This is the body of a 1.2 kW servo motor: it holds stator and front bearing in line and carries away the winding's heat. Depths run rearwards from the flange face. The gearbox takes a 95 mm pilot, 3 mm high, and M8 × 22 screws on a 115 mm circle at 45°, put in from behind with 2 mm washers. A 52 mm shaft seal sits at depth 0.5 to 7.5 and a 52 × 15 mm bearing at 11 to 26, with a retaining ring between them. The steel stator, 96.1 mm across, lies at 43 to 98. A radial 4 × 8 mm pin at depth 91, at the bottom, enters its notch. The end shield closes the rear at 123 with a 96.47 × 6 mm spigot and M4 screws at ±49 and ±16 mm from the axis. Motor torque peaks at 7.5 Nm, the case may run 80 K above assembly temperature, and 3,000 are needed a year.

One piece keeps bearing and stator in line, and 3,000 a year pay for a permanent mould. I choose gravity-cast A356 with 1.1 mm of stock on the machined faces and 0.5° of draft on the long ones.

Four flats, 108 mm apart, leave 6 mm of wall at the stator. Between them the barrel shows, with about 4 mm. Behind the 10 mm flange the corners stay recessed to depth 40, so a screw 30 mm long over its head can be slipped in. A ledge 1.6 mm wide all round stops the stack at depth 43, and four pads widen it to 2.8 mm. The front wall is 4 mm thick, with eight 3 mm ribs between bearing boss and pilot.

The stator is shrunk in by 0.1 mm. At 80 K the aluminium outgrows the steel by 96 × 11e-6 × 80 = 0.08 mm, so the grip nearly goes. The pin then holds the torque, 7.5 Nm / 0.047 m = 160 N.

The part in CadQuery (millimetres):

```python
"""Housing."""

import math
import cadquery as cq

LEAD_IN = 0.5
EDGE = 0.3
DOWEL_PRESS = 0.02  # holes for dowel pins in aluminium are reamed this much under size
K7 = 0.01
SLIP = 0.04
STOCK = 1.1
CLEARANCE = {3: 3.4, 4: 4.5, 5: 5.5, 6: 6.6, 8: 9}
PITCH = {2.5: 0.45, 3: 0.5, 4: 0.7, 5: 0.8, 6: 1, 8: 1.25}
B6205 = (25, 52, 15)
BORE_CLIP = {40: (42.5, 1.75, 3.9), 47: (49.5, 1.75, 4.4), 52: (55, 2, 4.7), 55: (58, 2, 5)}  # DIN 472
CLIP_PLAY = 0.1
FRAME = 108
HOUSING_LENGTH = 123
FLANGE_THICK, FLANGE_CORNER_D = 10, 140
FLAT_WIDTH, FLAT_EDGE_R, RECESS_R = 62, 3, 10
BARREL_D, BARREL_DEPTH, BARREL_NOSE_R = 105, 40, 2.5
LONG_DRAFT, DRAFT, CORE_DRAFT, ROOT_R = 0.5, 1, 2, 1.6
PILOT_D, PILOT_HEIGHT, MOTOR_PCD, MOTOR_BOLT = 95, 3, 115, 8  # IEC 60072 flange FF115
PILOT_INSIDE_D, FRONT_WALL = 86, 4
FRONT_RIBS, RIB = 8, 3
FRONT_BOSS_D, FRONT_BOSS_DEPTH, FRONT_SHOULDER_D = 61, 30, 45
FRONT_BEARING_DEPTH = 11
STATOR_D, STACK_DEPTH, MOUTH_D, STOP_PAD_R = 96, 43, 96.5, 44.5
FLANGE_EDGE_START = FLAT_WIDTH / 2 + 1  # the flange's rear edges are broken from here to the corners
SHIELD_SCREWS = [(x, y) for x in (-49, 49) for y in (-16, 16)]
SHEET = 0.5
LAMINATIONS = 110
STACK = SHEET * LAMINATIONS
STATOR_PIN, STATOR_PIN_DEPTH = (4, 8), STACK_DEPTH + STACK - 7  # clocks the stack as it enters, and holds its torque when the housing is hot
FRONT_SEAT_END = FRONT_BEARING_DEPTH + B6205[2]
HOUSING_PILOT = [(PILOT_D - SLIP, -PILOT_HEIGHT, LEAD_IN), (PILOT_D - SLIP, 0), (FLANGE_CORNER_D, 0, LEAD_IN), (FLANGE_CORNER_D, FLANGE_THICK + 1)]
HOUSING_SEAT = [(B6205[1] - K7, -PILOT_HEIGHT, 1), (B6205[1] - K7, FRONT_SEAT_END), (FRONT_SHOULDER_D, FRONT_SEAT_END), (FRONT_SHOULDER_D, FRONT_BOSS_DEPTH + 1)]
HOUSING_BORE = [(2 * STOP_PAD_R - 3, STACK_DEPTH), (STATOR_D, STACK_DEPTH), (STATOR_D, STACK_DEPTH + STACK + 1), (MOUTH_D, STACK_DEPTH + STACK + 3), (MOUTH_D, HOUSING_LENGTH, 0.8)]
HOUSING_GROOVE = (BORE_CLIP[52][0], FRONT_BEARING_DEPTH - BORE_CLIP[52][1] - CLIP_PLAY, BORE_CLIP[52][1] + CLIP_PLAY)
SHIELD_SCREW_HOLE = (4, 11.5)


def lean(length, angle):
    return length * math.tan(math.radians(angle))


def section(outside, inside=None):
    """The half section between two outlines, to be revolved about Z; without an inner one it reaches the axis."""
    points = [*outside, *reversed(inside or [(0, outside[0][1]), (0, outside[-1][1])])]
    half = cq.Sketch().polygon([(d / 2, z) for d, z, *_ in [*points, points[0]]])
    for d, z, *edge in points:
        if any(edge):
            corner = half.reset().vertices(cq.selectors.NearestToPointSelector((d / 2, z, 0)))
            (corner.chamfer if edge[0] > 0 else corner.fillet)(abs(edge[0]))
    return half.reset()


def turned(half):
    """A half section revolved about Z."""
    return cq.Workplane("XZ").placeSketch(half).revolve(360, (0, 0, 0), (0, 1, 0))


def beyond(outline, face, d=200):
    """What a turning tool takes away outside an outline whose first or last point lies on the end face."""
    low, high = outline[0], outline[-1]
    run = [(0, low[1] - 3), (0, low[1]), *outline] if face == low[1] else [*outline, (0, high[1]), (0, high[1] + 3)]
    return section([(d, run[0][1]), (d, run[-1][1])], run)


def bored(outline):
    """What a boring tool takes away inside an outline; a broken first or last corner opens onto an end face."""
    low, high = outline[0], outline[-1]
    start = [(low[0] + 4, low[1] - 2), (low[0] + 4, low[1])] if len(low) > 2 else []
    end = [(high[0] + 4, high[1]), (high[0] + 4, high[1] + 2)] if len(high) > 2 else []
    return section([*start, *outline, *end])


def groove(floor, z, width, towards):
    return section([(floor, z), (floor, z + width)], [(towards, z), (towards, z + width)])


def tap_drill(thread):
    return round(thread - PITCH[thread] + 0.01, 1)


def drilled_depth(thread, length):
    return length + 1.5 * PITCH[thread] + 0.2


def tapped(thread, length):
    """A blind tapped hole from z = 0 downward, with the drill's run-on."""
    core, deep = tap_drill(thread), drilled_depth(thread, length)
    return turned(section([(0, -deep - 0.3 * core), (core, -deep), (core, -length), (thread, -length), (thread, 0)], [(0, 0)]))


def cast_boss(d, root, top, edge=0.0):
    """The half section of a round boss with draft, which stands with a fillet on the face at z = root."""
    foot, sunk = d + 2 * lean(abs(top - root), CORE_DRAFT), root - math.copysign(0.5, top - root)
    run = [(foot + 3 * ROOT_R, sunk), (foot + 3 * ROOT_R, root), (foot, root, -ROOT_R), (d, top, edge)]
    return section(run if top > root else run[::-1])


def frame_outline(across, side, root_r, edge_r):
    """The motor's cross-section: four flats with recessed corners between them."""
    inner = side / 2 + 0.5
    return (
        cq.Sketch()
        .rect(across, across)
        .rarray(across + side, across + side, 2, 2)
        .rect(across, across, mode="s")
        .reset()
        .vertices(">X or <X or >Y or <Y")
        .fillet(edge_r)
        .reset()
        .vertices(cq.selectors.BoxSelector((-inner, -inner, -1), (inner, inner, 1)))
        .fillet(root_r)
        .reset()
    )


STATOR_PIN_HOLE = cq.Workplane("XZ", origin=(0, -FRAME / 2, STATOR_PIN_DEPTH))


def barrel_root(edge):
    """Whether an edge lies where the barrel meets the walls of the recessed corners."""
    c = edge.Center()
    return edge.geomType() != "CIRCLE" and BARREL_DEPTH - 1 < c.z < HOUSING_LENGTH and max(abs(c.x), abs(c.y)) < 50


def housing_casting():
    body = HOUSING_LENGTH + STOCK - FLANGE_THICK
    across = FRAME + 2 * (STOCK + lean(body, LONG_DRAFT))
    core_d = STATOR_D - 2 * STOCK - 2 * lean(STACK + STACK_DEPTH - FLANGE_THICK, LONG_DRAFT)
    floor = FLANGE_THICK - FRONT_WALL

    # four flats with recessed corners, and the barrel that shows in them as ribs
    rear_d = BARREL_D - lean(body, LONG_DRAFT)
    barrel = turned(section([(BARREL_D - 16, BARREL_DEPTH - 1), (BARREL_D + 0.5, BARREL_DEPTH, -BARREL_NOSE_R), (rear_d, HOUSING_LENGTH + STOCK)]))
    casting = (
        cq.Workplane("XY", origin=(0, 0, FLANGE_THICK))
        .placeSketch(frame_outline(across, FLAT_WIDTH, RECESS_R, FLAT_EDGE_R))
        .extrude(body, taper=LONG_DRAFT)
        .union(barrel)
        .edges()
        .filter(barrel_root)
        .fillet(ROOT_R)
    )

    # flange and pilot
    flange = cq.Sketch().rect(across, across).circle(FLANGE_CORNER_D / 2 + 2 * STOCK, mode="i")
    casting = casting.union(
        cq.Workplane("YX", origin=(0, 0, FLANGE_THICK)).placeSketch(flange).extrude(FLANGE_THICK + STOCK, taper=1.5)
    ).union(turned(cast_boss(PILOT_D + 2 * STOCK, -STOCK, -PILOT_HEIGHT - STOCK)))

    # room for the stator, with four pads that widen the ledge on which it stops
    room = turned(section([(core_d, FLANGE_THICK, -3), (core_d + 2 * lean(body, LONG_DRAFT), HOUSING_LENGTH + STOCK)]))
    pad = (
        cq.Workplane("XZ")
        .polyline([(STOP_PAD_R, 0), (FRAME, 0), (FRAME, STACK_DEPTH + STOCK), (STOP_PAD_R + lean(STACK_DEPTH, DRAFT), STACK_DEPTH + STOCK)])
        .close()
        .extrude(STATOR_D / 4, both=True)
    )
    for k in range(4):
        room = room.cut(pad.rotate((0, 0, 0), (0, 0, 1), 45 + 90 * k))
    casting = casting.cut(room)

    # the bearing boss, and ribbed pockets between it and the pilot
    casting = casting.union(turned(cast_boss(FRONT_BOSS_D - 1, FLANGE_THICK, FRONT_BOSS_DEPTH, -2)))
    outline = cq.Sketch().circle(PILOT_INSIDE_D / 2).circle(FRONT_BOSS_D / 2, mode="s")
    for k in range(FRONT_RIBS // 2):
        outline = outline.rect(PILOT_D, RIB, angle=k * 360 / FRONT_RIBS, mode="s")
    outline = outline.reset().vertices().fillet(2 * ROOT_R).reset()
    pockets = (
        cq.Workplane("XY", origin=(0, 0, -PILOT_HEIGHT - STOCK))
        .placeSketch(outline)
        .extrude(floor + PILOT_HEIGHT + STOCK, taper=CORE_DRAFT)
        .faces(">Z")
        .edges()
        .fillet(ROOT_R)
        .rotate((0, 0, 0), (0, 0, 1), 180 / FRONT_RIBS)
    )
    seat_d = B6205[1] - 2 * STOCK
    seat = section([(seat_d, -PILOT_HEIGHT - STOCK), (seat_d - 1, FRONT_SEAT_END - STOCK, -1), (FRONT_SHOULDER_D - 2 * STOCK - 0.5, FRONT_SEAT_END - STOCK), (FRONT_SHOULDER_D - 2 * STOCK, FRONT_BOSS_DEPTH)])
    return casting.cut(pockets).cut(turned(seat))


housing = (
    housing_casting()
    .intersect(cq.Workplane("XY").box(FRAME, FRAME, 2 * HOUSING_LENGTH))
    .cut(turned(beyond(HOUSING_PILOT, -PILOT_HEIGHT)))
)

# the milled sides' edges are broken: at the flange's face, at the rear face and behind the flange's corners
for z, start, end in ((0, -FRAME / 2, FRAME / 2), (HOUSING_LENGTH, -FRAME / 2, FRAME / 2), (FLANGE_THICK, FLANGE_EDGE_START, FRAME / 2), (FLANGE_THICK, -FRAME / 2, -FLANGE_EDGE_START)):
    cutter = cq.Workplane("XZ").workplane(offset=start).center(FRAME / 2, z).polygon(4, 2 * EDGE).extrude(end - start)
    for k in range(4):
        housing = housing.cut(cutter.rotate((0, 0, 0), (0, 0, 1), 90 * k))

housing = (
    housing.cut(turned(bored(HOUSING_SEAT)))
    .cut(turned(groove(*HOUSING_GROOVE, 0)))
    .cut(turned(bored(HOUSING_BORE)))
    .copyWorkplane(cq.Workplane("YX"))
    .polarArray(MOTOR_PCD / 2, 45, 360, 4)
    .cskHole(CLEARANCE[MOTOR_BOLT], CLEARANCE[MOTOR_BOLT] + 2 * EDGE, 90, depth=FLANGE_THICK)
)
for x, y in SHIELD_SCREWS:
    housing = housing.cut(tapped(*SHIELD_SCREW_HOLE).translate((x, y, HOUSING_LENGTH)))
housing = housing.copyWorkplane(STATOR_PIN_HOLE).pushPoints([(0, 0)]).cskHole(
    STATOR_PIN[0] - DOWEL_PRESS, STATOR_PIN[0] + 2 * EDGE, 90, depth=STATOR_PIN[1]
)

result = housing
```
